A pallet-handling robot of 800 kg is lifted by crane on a two-leg sling. Each side needs a seat for one lifting eye at the top of the body. Measure outward from the outer face of the mast's upright, and backward from the rear face of the bulkhead, which stands square to it.

1. The eye is a DIN 580 M16 with 27 mm of thread. Its axis is 56 mm out and 29 mm back.
2. The hook bears 50 mm above the seat, which is level with the body's top.
3. Each eye carries 3.9 kN upward. The sling may lean inward by 45°, which adds as much sideways.
4. A sheet-steel post stands 96 mm behind the bulkhead. The upright runs back 100 mm from the bulkhead, beside the eye, and rises 423 mm above the seat.
5. The plastic hood comes within 79 mm of the datum, measured outward, and mustn't be touched.
6. Build 600 a year.

The eye sits 56 mm out from the upright, so the plate is a short cantilever. The upward pull gives 3.9 kN × 56 mm = 218 N m. The inward pull, 62 mm above the plate's middle, adds 242. A plate 96 mm long and 25 mm thick has a section modulus of 10,000 mm³, so the root sees about 46 MPa, little for S355.

The plate bears that pull, but a sling can't take that line. The upright stands 56 mm inward of the eye and rises 373 mm above the point where the hook bears, so a leg that leans inward by more than about 8° presses on the upright. So the crane's two-leg sling holds a spreader beam, and from the beam a leg hangs plumb to each eye, 788 mm apart. The beam is asked of the lifting gear's designer: for 800 kg, with the sling above it leaning by up to 45°, and with hanging legs 800 mm long, as the robot's sensor head reaches 694 mm above the point where the hook bears. The mast switch's cable crosses 217 mm above that point on the left, only 6 mm inward of the leg's axis. Its designer is asked to keep it at least 20 mm from that axis.

The 25 mm also suits the M16 thread, which is tapped right through. The plate fills the 96 mm between bulkhead and post and is welded to the upright and the bulkhead, so it doesn't hang on one seam. It reaches 75 mm out, which leaves 11 mm of steel beyond the hole and 4 mm of air to the hood. The outline is a laser-cut rectangle.

The model, in build123d:

```python
"""Eye plate for the left side; turned over, it serves the right.

The upright's outer face is at y = OUTER_Y, and +y is outward. The bulkhead's rear face is at x = WALL_X, and -x is backward.
The underside is at z = 0, and the eye's seat at z = EYE_T.
"""

from build123d import *

CHANNEL_W = 100
OUTER_X = 58
OUTER_Y = 338
MAST_REAR = OUTER_X - CHANNEL_W / 2
WALL_X = OUTER_X + CHANNEL_W / 2
POST_T = 4
EYE_X = 79
EYE_Y = 394  # the sling's legs hang plumb from a spreader beam, 788 apart
EYE_T = 25
ROOF_HALF = 413


def holes(points, d):
    with Locations(*points):
        Circle(d / 2, mode=Mode.SUBTRACT)


def patch(x0, x1, y0, y1, r=0, mode=Mode.ADD):
    with Locations(((x0 + x1) / 2, (y0 + y1) / 2)):
        RectangleRounded(abs(x1 - x0), abs(y1 - y0), r, mode=mode) if r else Rectangle(abs(x1 - x0), abs(y1 - y0), mode=mode)


with BuildPart() as p:
    with BuildSketch():
        patch(MAST_REAR + POST_T, WALL_X, OUTER_Y, ROOF_HALF)
        holes([(EYE_X, EYE_Y)], 16)
    extrude(amount=EYE_T)

result = p.part
```
